- Carries the belly of a pool robot over humps and over the pool's edge, where the wheels don't touch.
- Turns on a fixed stainless pin, 4 mm in diameter, whose axis is 17.2 mm above the floor.
- Sits in a slot of the tray, 5.7 mm wide, with room for a radius of 14.5 mm. The tray's underside is 15 mm above the floor.
- Must stay clear of a flat floor, by 3 mm or more.
- Worst load: 140 N on one roller, when the robot is set down with water in it.
- Runs wet, in sand and chlorinated water, without grease; it mustn't mark a vinyl liner.
- Four per robot, 120,000 a year.

With a steel pin, sand and no grease, acetal is the natural choice: it slides on wet steel and needs no bush. At 140 N the pin presses on the bore with 140 / (4 x 3.9 mm) = 9 MPa, fair for short, slow contact.

The diameter is 26 mm. That leaves 4.2 mm to a flat floor and lets the roller stand 10.8 mm out of the tray, so it meets a hump well before the tray does. The width of 4.5 leaves 0.6 a side in the slot, and the bore is 0.3 larger than the pin, so that grains can wash through.

The tread is bevelled toward its edges, to spare the liner. Between rim and hub the disc thins to a 2.4 mm web, which keeps the sections even and avoids sink marks. It is injection moulded and parts in its middle plane, so both halves are alike.

The model, in build123d:

```python
"""Floor roller."""

from build123d import *

ROLLER_D = 26
ROLLER_W = 4.5
ROLLER_PIN_D = 4


def turned(*points, arc=360):
    """An outline of (radius, z), turned about Z."""
    with BuildPart() as body:
        with BuildSketch(Plane.XZ):
            Polygon(*points, align=None)
        revolve(axis=Axis.Z, revolution_arc=arc)
    return body.part


bore, w = ROLLER_PIN_D / 2 + 0.15, ROLLER_W / 2
half = [(bore + 0.3, w), (4.2, w), (4.7, 1.2), (9.5, 1.2), (10, w - 0.2), (ROLLER_D / 2 - 1.2, w - 0.2), (ROLLER_D / 2 - 0.1, 1.1)]

result = turned((bore, 0), (bore + 0.03, w - 0.3), *half, (ROLLER_D / 2, 0), *((r, -z) for r, z in reversed(half)), (bore + 0.03, 0.3 - w))
```
